We need 258,000 cooling fins a year, for stacks of 86 at a pitch of 1.92 mm. Each stack sits on sixteen upright 6 mm heat pipe legs and sheds 300 W.

Leg positions from the fin's centre:
- x = -49 and 34: y = -28, -12, 4, 20
- x = 49 and -34: y = -20, -4, 12, 28

Air at 3 m/s flows along y, so both long sides stay open. The duct allows 140 mm in x and 75 mm in y.

A stack must hold its own pitch and lift as one block of 1 kg at most, without extra pieces. It slides dry over the legs. Only then does solder paste go in, from the top, to every joint; the stack is heated lying down with +y uppermost. Allow 0.05 mm a side for tin-bismuth solder.

At this number a progressive die pays. Nearly pure aluminium strip, 0.5 mm thick, draws and folds well even half-hard, and nickel plating lets the solder wet it. The fin is 124 x 67 mm.

Each leg gets a 6.1 mm collar, 1.2 mm high. I keep the draw under 2.5 thicknesses, so the collar stops 0.22 mm short of the next fin and can't set the pitch.

Six locks on the short edges do that. Two folded pegs stand on the floor of a notch in the fin below, with 0.02 mm a side, and a barb on one is clinched under a flat nib. Lifting 1 kg puts about 1.6 N on each nib. With the nib's full length of 1.4 mm as the lever, that is 45 MPa, against a yield near 100 MPa.

A 3 x 1.2 mm slot on the +y side of each collar lines up through the stack as a channel for a paste needle. The melt then runs down through the 0.22 mm slit. The slot stays 0.4 mm outside the collar's wall, which remains a whole ring. Beyond the two outermost slots only 0.6 mm of fin is left at the edge.

The model, in build123d:

```python
"""Fin."""

from build123d import *

PIPE_D = 6
PIPE_COUNT = 8
PIPE_PITCH = 8
INNER_ROW = 34  # blunt ends, from the middle
OUTER_ROW = 49  # pinched ends, from the middle
SOLDER_GAP = 0.05  # a side
SEAT_D = PIPE_D + 2 * SOLDER_GAP
FIN_LENGTH = 124
FIN_WIDTH = 67
FIN_THICK = 0.5
FIN_PITCH = 1.92
COLLAR_HEIGHT = 1.2  # all that the die draws, a little short of the next fin
COLLAR_D = SEAT_D + FIN_THICK
COLLAR_ROOT_R = 0.3
COLLAR_MOUTH_R = 0.25  # leads in the pipe and the solder
FEED_SLOT = (3, 1.2)
FEED_OFFSET = 4.3  # beside the collar and not through it, since the die draws only whole collars
LOCK_WIDTH = 6.6
LOCK_HEIGHT = 2.05  # the flanges' feet straddle the folds of the fin below, which centres the fin lengthwise
FOOT_WIDTH = 1
LOCK_PLAY = 0.02
FOLD_R = 0.5
RELIEF_WIDTH = 0.8
RELIEF_DEPTH = 1.4
NOTCH_WIDTH = 3.2
NOTCH_DEPTH = 1.3  # like all depths of the lock, from the fin's top face
NIB_WIDTH = 1.2
PEG_GAP = 1.6
BARB_LENGTH = 1.1
CORNER_R = 0.25
FOLD_OUTER_R = FOLD_R + FIN_THICK
PEG_SPAN = NOTCH_WIDTH - 2 * LOCK_PLAY
PEG_DEPTH = NOTCH_DEPTH + FIN_PITCH  # the pegs stand on the flat floor of the notch below, which sets the pitch
BARB_DEPTH = FIN_PITCH + FIN_THICK + LOCK_PLAY
FLANGE_OUTSIDE = [(LOCK_WIDTH / 2, LOCK_HEIGHT), (LOCK_WIDTH / 2 - FOOT_WIDTH, LOCK_HEIGHT),
                  (PEG_SPAN / 2, LOCK_HEIGHT - CORNER_R), (PEG_SPAN / 2, PEG_DEPTH)]
FLANGE_INSIDE = [(NOTCH_WIDTH / 2, NOTCH_DEPTH), (PEG_GAP / 2, NOTCH_DEPTH)]
PIPE_YS = [(i - (PIPE_COUNT - 1) / 2) * PIPE_PITCH for i in range(PIPE_COUNT)]
LEGS = [((-1) ** i * x, y) for i, y in enumerate(PIPE_YS) for x in (-OUTER_ROW, INNER_ROW)]
FEEDS = [(x, y + FEED_OFFSET) for x, y in LEGS]
LOCK_YS = [i * (FIN_WIDTH - LOCK_WIDTH) / 2 for i in (-1, 0, 1)]


def fin_flange(angle=90, barbed=False):
    """Half a lock, folded down by the angle from the fin's top edge, which is the y axis."""
    spread = (FOLD_R + FIN_THICK / 2) * (90 / angle - 1)  # an open fold has a wider radius
    fold_axis = Axis((-FOLD_OUTER_R, 0, -FOLD_OUTER_R - spread), (0, 1, 0))
    with BuildPart() as leaf:
        with BuildSketch(Plane((spread, 0, -spread), x_dir=(0, 1, 0), z_dir=(-1, 0, 0))) as outline:
            Polygon((NOTCH_WIDTH / 2, FOLD_OUTER_R), (LOCK_WIDTH / 2, FOLD_OUTER_R), *FLANGE_OUTSIDE,
                    (PEG_GAP / 2, PEG_DEPTH), *reversed(FLANGE_INSIDE), align=None)
            if barbed:
                with Locations((PEG_GAP / 2, PEG_DEPTH)):
                    Rectangle(BARB_LENGTH, PEG_DEPTH - BARB_DEPTH, align=Align.MAX)
            fillet(outline.vertices().sort_by(Axis.Y)[2:], CORNER_R)
        extrude(amount=FIN_THICK)
    with BuildPart() as flange:
        with BuildSketch(Plane.YZ.offset(-FOLD_OUTER_R)) as root:
            with Locations((LOCK_WIDTH / 2, 0)):
                Rectangle((LOCK_WIDTH - NOTCH_WIDTH) / 2, FIN_THICK, align=Align.MAX)
        extrude(amount=FOLD_OUTER_R - RELIEF_DEPTH)
        revolve(root.sketch.face(), fold_axis, angle)
        add(leaf.part.rotate(fold_axis, angle - 90))
    return flange.part


def fin_lock(hook_angle):
    """A barbed flange, a plain one, and between them the nib, which stays flat."""
    hook, plain = fin_flange(hook_angle, barbed=True), fin_flange().mirror(Plane.XZ)
    with BuildPart() as lock:
        Box(RELIEF_DEPTH, NIB_WIDTH, FIN_THICK, align=(Align.MAX, Align.CENTER, Align.MAX))
        add([hook, plain])
    return lock.part


hook_angle = 90

lock = fin_lock(hook_angle)
lock_places = [Location((side * FIN_LENGTH / 2, y, FIN_THICK), (0, 0, turn))
               for side, turn in ((1, 0), (-1, 180)) for y in LOCK_YS]
with BuildPart() as fin:
    with BuildSketch():
        Rectangle(FIN_LENGTH, FIN_WIDTH)
        with GridLocations(FIN_LENGTH, LOCK_YS[-1], 2, len(LOCK_YS)):
            Rectangle(2 * RELIEF_DEPTH, LOCK_WIDTH + 2 * RELIEF_WIDTH, mode=Mode.SUBTRACT)
    extrude(amount=FIN_THICK)
    with Locations(lock_places):
        add(lock)
    with BuildSketch(Plane.XY.offset(FIN_THICK)):
        with Locations(LEGS):
            Circle(COLLAR_D / 2)
    extrude(amount=COLLAR_HEIGHT)
    with Locations(LEGS):
        Hole(SEAT_D / 2)
    rims = fin.edges().filter_by(lambda edge: edge.is_closed).group_by(Axis.Z)
    fillet(rims[0], COLLAR_MOUTH_R)
    fillet(rims[1], COLLAR_ROOT_R)
    with BuildSketch():
        with Locations(FEEDS):
            SlotOverall(*FEED_SLOT)
    extrude(amount=FIN_THICK, mode=Mode.SUBTRACT)

result = fin.part
```
